- Closes the bottom of a machine leg and passes the leg's load into a height-adjusting stud.
- Datum: leg axis, at the leg's lower end.
- Above: a square steel tube, 80 x 80 mm, wall 5, outer corner radius 8.
- On the axis: a vertical M24 stud. It turns to set the height and may stand 35 mm up inside the tube.
- Below: a round lock nut, 42 mm across, tightened upwards.
- Load: a 1250 kg machine has six legs. On an uneven floor three may carry it, with a 1000 N person on top: (1250 × 9.81 + 1000) / 3 = 4420 N each.
- Indoors, on workshop concrete.
- 1200 a year.

The plate has to be the stud's nut as well as the leg's floor, so thickness is the main choice. I take 20 mm of S235, which gives the M24 thread 20 mm of engagement and welds readily to the tube.

Bending is mild. Across the tube's 70 mm opening, 4420 N gives 4420 × 70 / 4 = 77,350 N mm. The weakest section, through the hole, is (80 − 24) × 20² / 6 = 3730 mm³, so the stress is 21 MPa.

The outline repeats the tube: 80 x 80 with 8 mm corners. Nothing sticks out beyond the leg, and the edges align for welding.

It is a flat laser-cut blank with one central hole, threaded M24. The underside is plain, so the lock nut bears all round. The plate is painted with the welded frame.

The part in build123d (millimetres):

```python
"""Foot plate."""

import math
from build123d import *

TUBE = 80
TUBE_R = 8
FOOT_PLATE_T = 20
FOOT_STUD = 24
WAY = {"x": Vector(1, 0, 0), "y": Vector(0, 1, 0), "z": Vector(0, 0, 1)}
RIGHT = (1, 0, 0)
BACK = (0, 1, 0)
UP = (0, 0, 1)
ORIGIN = [(0, 0)]
ON_BASE = (Align.CENTER, Align.CENTER, Align.MIN)
CUT = Mode.SUBTRACT


def point(axis, level, uv):
    """The point at a level along an axis; uv are its other two coordinates, in the order x, y, z."""
    u, v = uv
    return {"x": (level, u, v), "y": (u, level, v), "z": (u, v, level)}[axis]


def pose(origin, z=UP, x=None):
    """A place whose z points the given way."""
    return Plane(origin, x_dir=x or (BACK if z[0] else RIGHT), z_dir=z).location


def on(way, level, points):
    """Places at the points of a face that looks the given way."""
    axis = "xyz"[[abs(c) for c in way].index(1)]
    return [pose(point(axis, level, uv), way) for uv in points]


def outline(points):
    """A polygon; a third number on a point is that corner's radius."""
    if sum(a[0] * b[1] - b[0] * a[1] for a, b in zip(points, points[1:] + points[:1])) < 0:
        points = points[::-1]
    with BuildSketch() as sketch:
        Polygon(*[p[:2] for p in points], align=None)
        for p in points:
            if len(p) > 2:
                fillet(sketch.vertices().sort_by_distance((*p[:2], 0))[0], p[2])
    return sketch.sketch


def oblong(u0, u1, v0, v1, r=0):
    return outline([(u, v, r) if r else (u, v) for u, v in ((u0, v0), (u1, v0), (u1, v1), (u0, v1))])


def prism(sketch, axis, a, b, mode=Mode.ADD):
    """A sketch extruded along an axis from level a to level b."""
    low = min(a, b)
    plane = {"x": Plane.YZ.offset(low), "y": Plane.XZ.offset(-low), "z": Plane.XY.offset(low)}[axis]
    extrude(plane * sketch, amount=abs(b - a), dir=WAY[axis], mode=mode)


def mouths(points, axis, a, b):
    return Locations(*on(tuple(WAY[axis] * math.copysign(1, b - a)), a, points))


def boss(d, points, axis, a, b, mode=Mode.ADD):
    with mouths(points, axis, a, b):
        Cylinder(d / 2, abs(b - a), align=ON_BASE, mode=mode)


def holes(d, points, axis, a, b):
    boss(d, points, axis, a, b, CUT)


with BuildPart() as plate:
    prism(oblong(-TUBE / 2, TUBE / 2, -TUBE / 2, TUBE / 2, TUBE_R), "z", 0, FOOT_PLATE_T)
    holes(FOOT_STUD, ORIGIN, "z", FOOT_PLATE_T, 0)

result = plate.part
```
